Insulation between the first two windings of a mains transformer, 100,000 a year.

What it has to fit:
- Below it, a layer of thin enamelled wire, 20.6 mm in diameter and 27 mm wide, centred between flanges 32.7 mm apart. One wire end in a 1.3 mm sleeve crosses that layer lengthwise.
- Above it, the primary: a layer of 1.0 mm triple-insulated wire wound under tension. That wire's own covering is the reinforced insulation between primary and secondary; this part adds to it and does not replace it.
- Wire ends up to 1.0 mm thick must climb to the pins between this part and either flange.

What it has to do:
- Stay whole as a barrier if one thickness of it is pierced.
- Work at up to 90 °C.
- Go on at the winding machine, with nothing to cure, at low cost.

Adhesive polyester tape does this on the same spindle that winds the wire, and 90 °C is well within its reach. Polyimide would stand more heat than this place ever sees, at a higher price.

Three turns make 0.15 mm. If a wire end pierces one, two remain.

The width is the one real choice. At 30 mm the tape covers the 27 mm layer with 1.5 to spare at each side, and still leaves 1.35 at each flange for a 1.0 mm wire to climb. Margins this narrow are enough only because the wire above is triple-insulated; with plain enamelled wire there, the creepage path round the tape's edge would be too short for mains. It is plain slit strip without notches. Drawn taut, it runs over the sleeved end in a smooth ridge, so the next layer has no sharp step to cross.

The model, in OpenSCAD:

```openscad
// Inner barrier.

$fn = 180;

TUBE_D = 19.7;
FINE_LAYER = 0.45;
SLEEVE_D = 1.3;
TAPE_W = 30;
BARRIER_T = 0.15;
INNER_SECONDARY_ANGLE = 24;  // of the winding's crossing end

OVER_INNER_R = TUBE_D / 2 + FINE_LAYER;

// The outline that is drawn taut over the inner secondary and its crossing end, grown by t.
module section(t = 0) {
    hull() {
        circle(r = OVER_INNER_R + t);
        // The crossing end lies on the coil at this angle.
        rotate(INNER_SECONDARY_ANGLE)
            translate([OVER_INNER_R + SLEEVE_D / 2, 0])
                circle(r = SLEEVE_D / 2 + t);
    }
}

// An even layer of wire or tape.
module band(t, y0, y1) {
    translate([0, y1, 0])
        rotate([90, 0, 0])
            linear_extrude(height = y1 - y0)
                difference() {
                    section(t);
                    section();
                }
}

band(BARRIER_T, -TAPE_W / 2, TAPE_W / 2);
```
